- Job: the upper deck of a small four-rotor drone. The battery and payload are strapped round it.
- Datum: centre of the aircraft, y towards the tail.
- Carried by eight 6 mm posts, threaded M3, at (±16, -107), (±12.75, -39.5), (±12.75, 39.5) and (±16, 111).
- Two upright camera plates, 2 mm thick with inner faces 19 mm apart, push 1 mm high tabs into the underside from y = -80 to -72. The deck must locate them.
- The 15 mm camera lens tilts up until its rim stands 0.2 mm above the deck's underside, near y = -99.
- Two 4.4 mm battery leads, 7.2 mm between centres, pass down at the tail between the rear posts.
- Load: 70 N downwards in a full climb.
- Room: within 26 mm of the centre line, where the rear propellers pass lower down.
- Outdoors, dry. 2,000 a year.

The deck is a flat beam on eight posts, so it is routed from 2 mm woven carbon-epoxy plate, 0/90, 55 GPa, 40 mm wide and 226 mm long. The most stressed section is across the two 8 mm vents at y = 61, where 24 mm of width is left. Taking the whole 70 N there as a point load between posts 71.5 mm apart gives 1,050 N mm over 16 mm³, or 66 MPa. That is far under the plate's rough 500 MPa, and a real pack spreads the load. The edges of the vents take more, at most some three times that in a 0/90 weave, or 198 MPa, which is still under half. The 79 mm bay between the middle posts, taken alone, sags 0.5 mm under 70 N at its centre. Phenolic laminate is not fit to fly: the edges of the vents would take about 1.5 times the 66 MPa, or 99 MPa of its rough 100, and at 7 GPa the bay would sag 3.9 mm. Carbon conducts and its cut edges are sharp, so all edges are sanded round after routing, lest they chafe through the battery leads or cut the straps.

Both ends have a notch 16.5 mm wide. The front one lets the lens tilt fully; the rear one passes the battery leads and is open at the end, so the deck comes off without cutting them. The camera tabs sit in pockets 1.2 mm deep, which leaves 0.8 mm of skin above. The pockets are 2.3 mm wide with the play outboard, so their inner walls set the 19 mm spacing. The plate is routed underside up, so pockets and outline come in one set-up. A 7 × 2.2 mm tie slot lies at y = 74.

The model, in build123d:

```python
"""Top plate."""

from math import sqrt
from build123d import *

M3_CLEAR = 3.2
TOP_T = 2  # woven carbon-epoxy plate, 0/90, 55 GPa; phenolic is too weak and too soft
HALF_W, NOSE_Y, TAIL_Y, CORNER_R = 20, -107, 111, 4
END_POST_X, MID_POST_X, MID_POST_Y = 16, 12.75, 39.5
POSTS = [(END_POST_X, NOSE_Y), (MID_POST_X, -MID_POST_Y), (MID_POST_X, MID_POST_Y), (END_POST_X, TAIL_Y)]
NOTCH_X, NOSE_NOTCH_Y, TAIL_NOTCH_Y = 8.25, -83.5, 97
VENT_D, VENT_AT = 8, (10, 61)
TIE_SLOT, TIE_SLOT_Y = (7, 2.2), 74
CAMERA_W = 19
CHEEK_T, TAB_PLAY = 2, 0.3
HEAD_TAB = (-80, -72)
HEAD_TAB_H = 1


def both_sides(places):
    return [(side * x, y) for x, y in places for side in (1, -1)]


POST_HOLES = both_sides(POSTS)


def outline(corners):
    """A face from its corners (x, y, radius), anticlockwise."""
    with BuildSketch() as sketch:
        Polygon(*[(x, y) for x, y, _ in corners], align=None)
        for x, y, radius in corners:
            if radius:
                fillet(sketch.vertices().sort_by_distance((x, y, 0))[0], radius)
    return sketch.sketch


def symmetric(half):
    """A face from the corners of its +x half, nose first."""
    return outline(half + [(-x, y, radius) for x, y, radius in reversed(half)])


def tab_slots(tab):
    """Slots for one tab of each camera plate. The play lies outboard: the camera's screws draw the tabs against the inner walls."""
    with BuildSketch() as sketch:
        with Locations(*both_sides([((CAMERA_W + CHEEK_T + TAB_PLAY) / 2, sum(tab) / 2)])):
            SlotCenterToCenter(tab[1] - tab[0], CHEEK_T + TAB_PLAY, rotation=90)
    return sketch.sketch


ear_y = NOSE_Y - CORNER_R * (1 + sqrt(2))
with BuildPart() as plate:
    with BuildSketch():
        add(symmetric([(NOTCH_X, NOSE_NOTCH_Y, 5), (NOTCH_X, ear_y + HALF_W - NOTCH_X, 3), (HALF_W, ear_y, CORNER_R),
                       (HALF_W, TAIL_Y + CORNER_R, CORNER_R), (NOTCH_X, TAIL_Y + CORNER_R, 2), (NOTCH_X, TAIL_NOTCH_Y, 3)]))
        with Locations(*POST_HOLES):
            Circle(M3_CLEAR / 2, mode=Mode.SUBTRACT)
        with Locations(*both_sides([VENT_AT])):
            Circle(VENT_D / 2, mode=Mode.SUBTRACT)
        with Locations((0, TIE_SLOT_Y)):
            SlotOverall(*TIE_SLOT, mode=Mode.SUBTRACT)
    extrude(amount=TOP_T)
    # Pockets in the underside for the camera plates' tabs
    extrude(tab_slots(HEAD_TAB), HEAD_TAB_H + 0.2, mode=Mode.SUBTRACT)

result = plate.part
```
